- A spindle barrel reaches into a saw's wet chamber through a slot in the rear wall. This part closes the slot round the barrel and follows it up and down.
- Datum: the spindle's axis in its parked position, on the wall's wet face.
- Slot: 64 mm wide, from 53.2 mm below the axis to 42 mm above.
- Barrel: 60 mm across, with a flat 25.5 mm below its axis. It moves from 21.2 mm down to 10 mm up at 30 mm/s, and slides lengthwise through the part by 225 mm at 100 mm/s. When it is furthest forward, its flat ends level with the wall's wet face; behind that it is fully round.
- Guides: four 5 mm pins on the wall, 43 mm to each side, at 32 mm below and 26 mm above the axis. Their heads stand 3.2 mm off the wall.
- A rubber wiper ring, 76 mm outside, is bonded to the wet side.
- Width available: 110 mm.
- Deionised water with silicon slurry; no grease.
- Yearly need: 300.

A flat plate that the barrel itself carries needs no drive of its own. I cut it from 3 mm PET sheet. PET slides on a steel wall without grease, and takes up so little water that its fit on the barrel lasts. Under the pins' heads it has 0.2 mm of play.

The hole follows the barrel, flat included, with 0.15 mm of clearance. The barrel can slide through, and the wiper deals with the remaining gap. At the forward end of the travel the flat ends just at the plate's rear face, and the full round behind it can't enter a hole of this shape: a plain one would leave it nothing to spare. So the hole is milled out on the wall side, 62 mm across and 1.5 mm deep. That gives the round 1.5 mm of room ahead of it and 1 mm all round. The other 1.5 mm of the plate's thickness follows the flat and rides on the barrel.

The height comes from the travel. At 136 mm, the plate still overlaps the slot by 4.8 mm at its upper end when the barrel is lowest (68 - 21.2 - 42), and by as much at its lower end when it is highest. The width of 106 mm overlaps the slot by 21 mm on each side and stays within the 110 mm.

Four upright slots, 5.4 × 38 mm, run on the pins. The travel needs 31.2 + 5 = 36.2 mm, so the pins never stop the spindle. They lie outside the wall's slot, where they open no way for water.

The part in build123d (millimetres):

```python
"""Shutter. Slides up and down on the wall with its spindle. Here y points up, and z from the wall into the chamber."""

from build123d import *

CUT = Mode.SUBTRACT
SHUTTER, SHUTTER_T, SHUTTER_PLAY, SHUTTER_RANGE = (106, 136), 3, 0.15, (-22, 11)  # it rides on a barrel and covers the slot in the wall
SHUTTER_PINS = [(-43, -32), (43, -32), (-43, 26), (43, 26)]
SHUTTER_PIN_D = 5
BARREL_D = 60
BARREL_FLAT = 25.5
RELIEF_D, RELIEF_DEEP = BARREL_D + 2, 1.5  # on the wall side, for the full round behind the barrel's flat


def barrel_section(play):
    with BuildSketch(mode=Mode.PRIVATE) as section:
        Circle(BARREL_D / 2 + play)
        with Locations((0, -BARREL_FLAT - play)):
            Rectangle(BARREL_D, BARREL_D, align=(Align.CENTER, Align.MAX), mode=CUT)
    return section.sketch


low, high = SHUTTER_RANGE
with BuildPart() as shutter:
    with BuildSketch():
        RectangleRounded(*SHUTTER, 6)
        add(barrel_section(SHUTTER_PLAY), mode=CUT)
        with Locations(*[(x, y - (low + high) / 2) for x, y in SHUTTER_PINS]):
            SlotOverall(high - low + SHUTTER_PIN_D, SHUTTER_PIN_D + 0.4, rotation=90, mode=CUT)
    extrude(amount=SHUTTER_T)
    with BuildSketch():
        Circle(RELIEF_D / 2)
    extrude(amount=RELIEF_DEEP, mode=CUT)

result = shutter.part
```
